Inside a 16 mm air cylinder, this piston drives a gripper's rod both ways at up to 7 bar and 400 mm/s, and stops metal to metal at each end. Measured from the end cover on which it rests, a shoulder with a 12.6 mm opening stands at 14 mm and ends the 4 mm stroke, a 12 mm gland runs on above it and brings the return air down, and the rod's end is at 25 mm, 7 mm across with an M5 stud 7.5 mm long. The rod has its own guide and can't turn, the seal is a standard 16 x 11 x 2 mm ring, and the fitter reaches the piston only from the cover's end; 600 are needed a year.

Low moving mass matters at metal stops, so the piston is 7075-T6 aluminium, turned from bar and then slotted.

The head is 10 mm long, which leaves exactly 4 mm before the shoulder. It is 15.6 mm across: the rod does the guiding, and only the seal should touch the bore. The rod has 0.04 mm of play in a guide 14 mm long, which starts 41.5 mm above the cover, so an uneven grip can swing the head's lower end aside by 0.02 + 41.5 × 0.04 / 14 = 0.14 mm; the pilot's play adds 0.02 mm. The gap of 0.2 mm clears these 0.16 mm; a 15.8 mm head, with a gap of only 0.1 mm, would rub. The seal's groove is 11 mm across at its floor and 2.1 mm wide.

An 11 mm neck reaches up the gland to the rod and fills most of the dead space. The ring of air around it is 0.5 mm wide, or 18 mm², enough for the return air. In its top, a 7 mm pilot 3 mm deep centres the piston on the rod before the M5 thread pulls it tight. A slot 1.5 mm wide across the underside takes a screwdriver, which reaches it through the open barrel.

The model, in FreeCAD:

```python
"""Piston."""

import math
import FreeCAD as App
import Part
from FreeCAD import Vector

M5 = (5, 0.8)
EDGE = 0.3  # broken edges and the mouths of holes
BORE = 16  # burnished, anodised and polished to Ra 0.4
ROD_D = 7
PISTON_D, PISTON_HEAD_L = BORE - 0.4, 10  # the rod guides it, and its play swings the head 0.16 aside; only the seal touches the bore
PISTON_NECK_D, PISTON_L = 11, 28  # the neck reaches up the gland to the rod, and keeps the dead air small
PISTON_GROOVE_D, PISTON_GROOVE_W, PISTON_RING_Z = 11, 2.1, 6.5  # for a 16 x 11 x 2 pneumatic piston seal
PILOT_DEPTH = 3  # centres the piston on the rod
PISTON_DRILL = 13  # from its top
DRIVER_W, DRIVER_DEPTH = 1.5, 1.2  # screwdriver slot
STUD_L = 7.5
PISTON_TAP = PILOT_DEPTH + STUD_L + 1.5 * M5[1]


def tap_drill(thread):
    return thread[0] - thread[1]


def drill_point(d, angle=140):
    return d / 2 / math.tan(math.radians(angle / 2))


r, neck, core = PISTON_D / 2, PISTON_NECK_D / 2, tap_drill(M5) / 2
floor_z, drill_z = PISTON_L - PILOT_DEPTH, PISTON_L - PISTON_DRILL
tap_z = PISTON_L - PISTON_TAP
groove = PISTON_GROOVE_D / 2
groove_bottom, groove_top = PISTON_RING_Z - PISTON_GROOVE_W / 2, PISTON_RING_Z + PISTON_GROOVE_W / 2

points = [(0, 0), (r - EDGE, 0), (r, EDGE),
          (r, groove_bottom), (groove, groove_bottom), (groove, groove_top), (r, groove_top),
          (r, PISTON_HEAD_L - EDGE), (r - EDGE, PISTON_HEAD_L), (neck, PISTON_HEAD_L),
          (neck, PISTON_L - EDGE), (neck - EDGE, PISTON_L), (ROD_D / 2 + EDGE, PISTON_L), (ROD_D / 2, PISTON_L - EDGE),
          (ROD_D / 2, floor_z), (M5[0] / 2, floor_z), (M5[0] / 2, tap_z), (core, tap_z), (core, drill_z), (0, drill_z - drill_point(2 * core))]
profile = Part.Face(Part.makePolygon([Vector(x, 0, z) for x, z in points + points[:1]]))
piston = profile.revolve(Vector(0, 0, 0), Vector(0, 0, 1), 360)
piston = piston.cut(Part.makeBox(BORE, DRIVER_W, DRIVER_DEPTH, Vector(-BORE / 2, -DRIVER_W / 2, 0)))

result = piston
Part.show(result)
```
